Our sheet table is 2450 mm wide, but its two main girders stand near the middle. Four arms have to carry the table's side tubes from the girders.

On each side, the girder's outer face is 565 mm from the table's centreline and the side tube's inner face 1185 mm. The girder is 50 mm high; the side tube starts 5 mm above the girder's underside and is 120 high. The arm is welded to both faces and may not rise above the girder, as a carriage runs just over it.

Worst case, a 147 kg sheet is set down on one side of the table, where two arms share it. The arm's own bending should let the outer edge sink less than 1 mm. The whole frame is stress relieved in a furnace after welding, then painted. That makes 480 arms a year.

Each arm is a cantilever that spans 620 mm and takes half the sheet, 721 N. Height is capped at 50 mm, so stiffness has to come from width.

Rectangular tube of 100 x 50 x 4, laid flat, has a second moment of 458,000 mm⁴. The end sinks 721 × 620³ / (3 × 206,000 × 458,000) = 0.6 mm, and the stress at the girder is 24 MPa. The girder's own height is matched, so top and bottom walls weld on flush.

S235 tube is sawn square to 620 mm; no shaped ends are needed. The side tube starts 5 mm up, though, so the arm's 4 mm bottom wall lies just below it, 3 mm from its rounded corner. The weld there has to fill this gap across the arm's full width.

Once welded, the tube is shut at both ends. Air trapped inside would build up pressure in the furnace, so a 6 mm vent is drilled in the middle of the underside, where neither weld nor high stress lies.

The model, in build123d:

```python
"""Outrigger."""

from functools import cache
from types import SimpleNamespace as Sizes
from build123d import *

UP = (0, 0, 1)
DOWN = (0, 0, -1)
RIGHT = (1, 0, 0)
BACK = (0, 1, 0)
STRIPS, STRIP_W, SLOT_W = 5, 390, 125
STRIP_PITCH = STRIP_W + SLOT_W
TABLE_W = STRIPS * STRIP_PITCH - SLOT_W
FRONT_Y, REAR_Y = -820, 1230
GIRDER_X = STRIP_PITCH
FASCIA = Sizes(t=8, h=168, corner=215)
FRAME = dict(w=40, h=120, wall=4, r=6)
SIDE_TUBE = Sizes(**FRAME, long=REAR_Y - FRONT_Y - FASCIA.t)
FRONT_TUBE = Sizes(**FRAME, long=TABLE_W - 2 * SIDE_TUBE.w)
REAR_TUBE = Sizes(**FRAME, long=TABLE_W)
INSIDE_FRONT, INSIDE_REAR = FRONT_Y + FASCIA.t + FRONT_TUBE.w, REAR_Y - REAR_TUBE.w
FLAT_TUBE = dict(w=100, h=50, wall=4, r=6)
GIRDER = Sizes(**FLAT_TUBE, long=INSIDE_REAR - INSIDE_FRONT)
OUTRIGGER = Sizes(**FLAT_TUBE, long=FRONT_TUBE.long / 2 - GIRDER_X - GIRDER.w / 2)


def plain(d, depth, spots, along=DOWN, **more):
    return [dict(at=at, along=along, d=d, depth=depth, **more) for at in spots]


def through(d, thick, spots, along=DOWN, **more):
    return plain(d, thick + 1 + round(0.3 * d), spots, along, **more)


OUTRIGGER_HOLES = through(6, OUTRIGGER.wall, [(0, 0, 0)], UP)  # vents the shut tube in the furnace
CUT = Mode.SUBTRACT
STANDING = (Align.CENTER, Align.MIN)


def facing(at, z=UP, x=None):
    return Plane(origin=at, x_dir=x or (BACK if abs(z[0]) == 1 else RIGHT), z_dir=z).location


def rod(d, long, at=(0, 0, 0), along=UP, mode=Mode.ADD, tip=None):
    """A cylinder, or a cone that ends at the diameter tip."""
    with Locations(facing(at, along)):
        if tip is None:
            Cylinder(d / 2, long, align=(Align.CENTER, *STANDING), mode=mode)
        else:
            Cone(d / 2, tip / 2, long, align=(Align.CENTER, *STANDING), mode=mode)


def outline(*corners, mode=Mode.ADD):
    turning = sum(a[0] * b[1] - b[0] * a[1] for a, b in zip(corners, corners[1:] + corners[:1]))
    Polygon(*(corners if turning > 0 else corners[::-1]), align=None, mode=mode)


def symmetric(*half):
    outline(*half, *[(-x, y) for x, y in reversed(half)])


def drill(holes):
    kinds = {}
    for hole in holes:
        kinds.setdefault(tuple((k, v) for k, v in hole.items() if k not in ("at", "along")), []).append(facing(hole["at"], hole["along"]))
    for kind, places in kinds.items():
        hole = dict(kind)
        d = hole.get("ream", hole["d"])
        with Locations(*places):
            rod(d, hole["depth"], mode=CUT)
            if "angle" not in hole:
                rod(d, 0.3 * d, (0, 0, hole["depth"]), mode=CUT, tip=0)
            if "tap" in hole:
                rod(hole["tap"], hole["tap_depth"], mode=CUT)
            if "countersink" in hole:
                rod(hole["countersink"], hole["countersink"] / 2, mode=CUT, tip=0)


def stock(size, along="X", ground=0, kind=None):
    """A length of bar, tube, channel or angle that lies on z = 0, about its middle."""
    with BuildSketch(Plane.YZ if along == "X" else Plane.XZ) as section:
        if kind == "angle":
            outline((0, 0), (size.w, 0), (size.w, size.wall), (size.wall, size.wall), (size.wall, size.h), (0, size.h))
        elif kind == "channel":
            symmetric((size.w / 2, 0), (size.w / 2, size.h), (size.w / 2 - size.wall, size.h), (size.w / 2 - size.wall, size.wall))
        elif hasattr(size, "wall"):
            with Locations((0, size.h / 2)):
                RectangleRounded(size.w, size.h, size.r)
                RectangleRounded(size.w - 2 * size.wall, size.h - 2 * size.wall, size.r - size.wall, mode=CUT)
        else:
            Rectangle(size.w, size.h - ground, align=STANDING)
    extrude(section.sketch, amount=size.long / 2, both=True)


@cache
def make_outrigger():
    with BuildPart() as piece:
        stock(OUTRIGGER)
        drill(OUTRIGGER_HOLES)
    return piece.part


result = make_outrigger()
```
